Two small solenoids sit one above the other on the back of an air valve and share one iron circuit. This part closes that circuit at the plungers' end. Positions are x,y in mm from the middle between the coils.

- Plungers: 5.8 across, in plastic tubes 7.8 across, at 0,-9 and 0,9. The tubes pass through this part into the valve's casing.
- Yoke: two steel legs, 1.5 thick and 31 long, end against it at x 8.5 to 10 on either side.
- Casing: flat, with a sealing ring in a pocket 10.3 across round each tube. The part must keep the rings in. At 9 bar each pushes with 36 mm² x 0.9 MPa = 32 N.
- Two 2.2 mm screws pass at -4.3,0 and 4.3,0 and clamp the solenoids to the casing.
- A cover leaves 20.8 by 32.3, centred.
- Indoors, 5 to 50 °C; 70,000 a year.

Magnetic flux has to pass from the yoke's legs into the plungers, so the part is soft steel, DC01. A flat plate does the job, and at 70,000 a year it is blanked and pierced in one stroke, then zinc-plated against rust.

It measures 20 x 31 mm, so both legs land on it over almost their whole ends, and it still fits inside the cover.

The two large holes are 8 mm across, only 0.1 mm a side more than the tubes. Any wider, and the flux would have a longer gap to cross to the plunger. They also leave the sealing rings covered from 8 mm outward.

At 1.5 mm thick, the rim of each hole offers π x 8 x 1.5 = 38 mm². A plunger's section is 26 mm², so the plate is not the narrow point of the circuit.

The screws get 2.4 mm holes. The thinnest web, between a large hole and the plate's end, is 2.5 mm, more than the sheet's thickness, so it pierces cleanly.

The model, in FreeCAD:

```python
"""Pole plate."""

import FreeCAD as App
import Part
from FreeCAD import Vector

PILOT_OFF = 9
IRON_T, IRON_W, IRON_H, PILOT_SCREW_X = 1.5, 20, 31, 4.3
TUBE_OD = 7.8

SCREW_HOLES = [(s * PILOT_SCREW_X, 0, 2.4) for s in (-1, 1)]
POLE_HOLES = SCREW_HOLES + [(0, s * PILOT_OFF, TUBE_OD + 0.2) for s in (-1, 1)]
thickness = IRON_T
holes = POLE_HOLES
r = 1

plate = Part.makeBox(IRON_W, IRON_H, thickness, Vector(-IRON_W / 2, -IRON_H / 2, 0))
upright = [e for e in plate.Edges if abs(e.CenterOfMass.z - thickness / 2) < 1e-6]
plate = plate.makeFillet(r, upright)

for x, y, d in holes:
    plate = plate.cut(Part.makeCylinder(d / 2, thickness, Vector(x, y, 0)))

result = plate
Part.show(result)
```
